A model loader needs a walkway platform on its rear frame, under the cab. Datum: the steering hinge's axis; y runs rearward, x to each side.

- It rests on two upright 4 mm plates centred at x = ±42, with M2 threads in their edges at y = 36, 76 and 108. The first two pairs also hold the cab. From y = 120 back, the plates rise to 12 mm above the platform's top.
- The cab is 108 mm wide. Its skirt hangs down in front, back to y = 16.
- The hood's front wall stands at y = 118 to 119.2. Battery leads drop behind it, within x = ±50.
- A light board, 50 × 32 mm, lies below at (0, 63) and must be reachable with the cab off. So must the front ends of two motor controllers, which stand behind it from y = 82.
- Walkways join on at y = 141. Handrail posts stand at its outer sides at y = 37, 77, 108 and 135, and at the front at x = ±60.5. Each post's foot takes one M1.6 screw, 4.6 mm below the platform's top: 3.6 mm ahead of the post on the sides, 3.6 mm further out on the front.
- Four dummy rivets of 1.6 mm dress the front edge, at x = ±75 and ±85.
- Width 210 mm at most.
- A hand may lean on an outer edge with 30 N.
- 300 a year.

One sheet of 1.6 mm DC01, laser-cut and bent, makes the platform, and its own edges hold the rails.

It is 204 mm wide and runs from y = 17, a millimetre behind the cab's skirt, to y = 141. The sides and the two front corners turn down to 8 mm. These flanges look like the edge of a thick platform, take the rail screws and spread a hand's weight along the edge. The outer part overhangs its plate by 58 mm. At the plate, the cut-out for the leads leaves 102 mm of the sheet's length. With 30 N on the edge, this bends about 0.2 mm at 40 MPa, if the screws clamp it flat. If they let it tilt, the strips before and behind the hatch, 50 mm together, bend too: the edge then sinks about 0.9 mm, at 73 MPa. DC01 yields at 140 MPa or more.

Under the cab the front stays flat, because the skirt hangs there. Notches at the corners and beside the cab let the flanges bend without tearing.

A hatch of 72 × 52 mm lies over the light board and the controllers' front ends, and a cut-out behind the hood's wall, 100 mm wide, passes the battery leads and the rising plates. Six 2.4 mm holes match the frame's threads. The bends have an inside radius of 1.6 mm, equal to the sheet. They end less than 1 mm from the ten rail-screw holes and would pull them oval, so these are drilled 1.25 mm and tapped M1.6 after bending.

The model, in FreeCAD:

```python
"""Deck. The origin is on the floor under the steering hinge, z up; the platform's top is at z = 177."""

import FreeCAD as App
import Part
from FreeCAD import Vector

PLATE = 4
DECK_T = 1.6
CLEAR = {1.6: 1.9, 2: 2.4, 2.5: 2.9, 3: 3.4, 4: 4.5, 5: 5.5}
FRAME_X = 40
DECK_Z, DECK_X, DECK_FRONT, DECK_BACK = 177, 102, 17, 141
HOOD_FRONT = 118
CAB_X = 54
LEFT = Vector(1, 0, 0)
FORE = Vector(0, -1, 0)
UP = Vector(0, 0, 1)

DECK_UNDER = DECK_Z - DECK_T


def block(x0, y0, x1, y1):
    """A piece of the platform's sheet between two corners."""
    return Part.makeBox(x1 - x0, y1 - y0, DECK_T, Vector(x0, y0, DECK_UNDER))


def bent(points, way):
    """A sheet extruded from its sharp section, with its bends under the platform's top rounded; the inside radius is DECK_T."""
    sheet = Part.Face(Part.makePolygon(points + points[:1])).extrude(way)
    for z, radius in ((DECK_Z, 2 * DECK_T), (DECK_UNDER, DECK_T)):
        bends = [
            e for e in sheet.Edges
            if abs(e.Length - way.Length) < 1e-4 and abs(e.CenterOfMass.z - z) < 1e-4
            and not any(abs(e.CenterOfMass.y - DECK_FRONT - 4) < 1e-4 for _ in (0,) if abs(way.x) > 0)
        ]
        sheet = sheet.makeFillet(radius, bends)
    return sheet


def drill(places, d, depth):
    """Holes that enter at each place and run against its direction."""
    return [Part.makeCylinder(d / 2, depth, point, way * -1) for point, way in places]


def pair(point, way=LEFT):
    """A place on the left and its twin on the right."""
    return [(Vector(*point), way), (Vector(-point[0], point[1], point[2]), Vector(-way.x, way.y, way.z))]


CAB_SCREWS, DECK_SCREWS = ([p for y in ys for p in pair((FRAME_X + PLATE / 2, y, DECK_Z), UP)] for ys in ((36, 76), (108,)))
FLANGE_H = 8
FOOT_Z = DECK_Z - 4.6
FOOT_SCREW = 3.6
POST_YS, SHORT_POST_Y, CORNER_POST_X = (37, 77, 108), 135, 60.5
SIDE_FEET = [p for y in (*POST_YS, SHORT_POST_Y) for p in pair((DECK_X, y - FOOT_SCREW, FOOT_Z), LEFT)]
FRONT_FEET = pair((CORNER_POST_X + FOOT_SCREW, DECK_FRONT, FOOT_Z), FORE)
DECK_RIVETS = [p for x in (75, 85) for p in pair((x, DECK_FRONT, FOOT_Z - 1), FORE)]


def make_deck():
    low = DECK_Z - FLANGE_H
    inner = DECK_X - DECK_T
    lip = DECK_FRONT + DECK_T
    section = [
        (DECK_X, low), (DECK_X, DECK_Z), (-DECK_X, DECK_Z), (-DECK_X, low),
        (-inner, low), (-inner, DECK_UNDER), (inner, DECK_UNDER), (inner, low),
    ]
    deck = bent([Vector(x, DECK_BACK, z) for x, z in section], FORE * (DECK_BACK - DECK_FRONT - 4))
    parts = [block(3 - CAB_X, DECK_FRONT, CAB_X - 3, DECK_FRONT + 4)]
    section = [
        (DECK_FRONT, low), (DECK_FRONT, DECK_Z), (DECK_FRONT + 4, DECK_Z),
        (DECK_FRONT + 4, DECK_UNDER), (lip, DECK_UNDER), (lip, low),
    ]
    for x in (CAB_X + 1, 3.5 - DECK_X):
        parts.append(bent([Vector(x, y, z) for y, z in section], LEFT * (DECK_X - CAB_X - 4.5)))
    deck = deck.multiFuse(parts).removeSplitter()

    cuts = [block(-50, HOOD_FRONT + 1.5, 50, DECK_BACK)]
    cuts += drill(CAB_SCREWS + DECK_SCREWS, CLEAR[2], DECK_T)
    hatch = block(-36, 45, 36, 97)  # hatch under the cab for the light board and the controllers
    cuts.append(hatch.makeFillet(2, [e for e in hatch.Edges if abs(e.Length - DECK_T) < 1e-4]))
    cuts += drill(SIDE_FEET + FRONT_FEET, 1.6, DECK_T)
    cuts += drill(DECK_RIVETS, 1.7, DECK_T)
    return deck.cut(cuts).removeSplitter()


result = make_deck()
Part.show(result)
```
